In a wafer reactor, spent gas flows down a ring-shaped passage to four ports in the cooled floor, at ±45 and ±135°. This part is the passage's outer wall and carries two hot rings, 3.5 kg together.

Heights are from the floor's top. The floor has a groove between radii 305.7 and 307.3 mm, 6 deep, and an 8 mm hole in it at 0°, 10 deep. The lower ring's underside is 116 up, with a spigot 611 across below it. It is 5 thick and has an 8 mm slot at 0°. The upper ring sits on it, with an 8 mm notch, 4 deep, at the same angle. Both rings must keep that angle.

Purge gas sinks between this part and the chamber wall, at radius 315, and needs a small way into the passage. The lower ring's holes and the gap inside it, 2,500 mm² in all, must go on drawing nearly all the flow. Little heat should reach the floor. Hydrogen and ammonia; 60 a year.

Hot rings above and a cold floor below ask for a thin wall. I use 1 mm molybdenum sheet, which stands the heat and the gases. It is laser cut, rolled to 612 inside and welded along its seam.

Thickness decides the heat loss. Each 100 K between top and bottom leads 105 × 1,926e-6 × 100 / 0.122 = 166 W to the floor, and 2 mm sheet would double that. The load doesn't ask for more: 35 N on 1,926 mm² is next to nothing.

The liner is 122 high, 6 of it in the floor's groove. A key 7 wide at each end fixes the angle. The lower one goes 3 deeper into the floor's hole. The upper one stands 8 up, through the 5 mm ring and 3 into the notch above, so one key sets both rings.

Four holes of 1.5 mm, 14 above the floor and in line with the ports, let the purge gas in. Their 7 mm² is 0.3% of the openings at the ring.

The model, in CadQuery:

```python
"""Liner; z = 0 is the bottom of the floor's groove, 6 below the floor's top."""

import cadquery as cq

SKIRT_Z = -29
FLOOR_T = 30
WEB = 3.9
LINER_R = 306
SLEEVE_SUNK = 6
KEY_W = 7
KEY_H = 3
BLEED_ANGLES = (-45, 45, 135, 225)
BLEED_D = 1.5
BLEED_Z = 20
EXHAUST_T = 5
SHIELD_T = 1
SEAL_L = 110
BELL_H = 65
MOTOR_L = 115
DECK = MOTOR_L + BELL_H + SEAL_L + WEB + FLOOR_T  # top of the chamber floor
PLATE_TOP, SLEEVE_Z = DECK + 150, DECK - SLEEVE_SUNK
LINER_H = PLATE_TOP + SKIRT_Z - EXHAUST_T - SLEEVE_Z

KEY_AT = (LINER_R + SHIELD_T / 2, 0)


def tube(inner, outer, height, z=0):
    return cq.Workplane("XY", origin=(0, 0, z)).circle(outer).circle(inner).extrude(height)


# a key at each end
keys = tube(LINER_R, LINER_R + SHIELD_T, LINER_H + EXHAUST_T + 2 * KEY_H, -KEY_H).intersect(
    cq.Workplane("XY").center(*KEY_AT).box(KEY_W, KEY_W, 3 * LINER_H)
)
liner = keys.union(tube(LINER_R, LINER_R + SHIELD_T, LINER_H))

for angle in BLEED_ANGLES:  # these draw the purge gas down the chamber wall
    bleed = (
        cq.Workplane("YZ", origin=(LINER_R, 0, BLEED_Z))
        .circle(BLEED_D / 2)
        .extrude(2 * SHIELD_T, both=True)
        .rotate((0, 0, 0), (0, 0, 1), angle)
    )
    liner = liner.cut(bleed)

result = liner
```
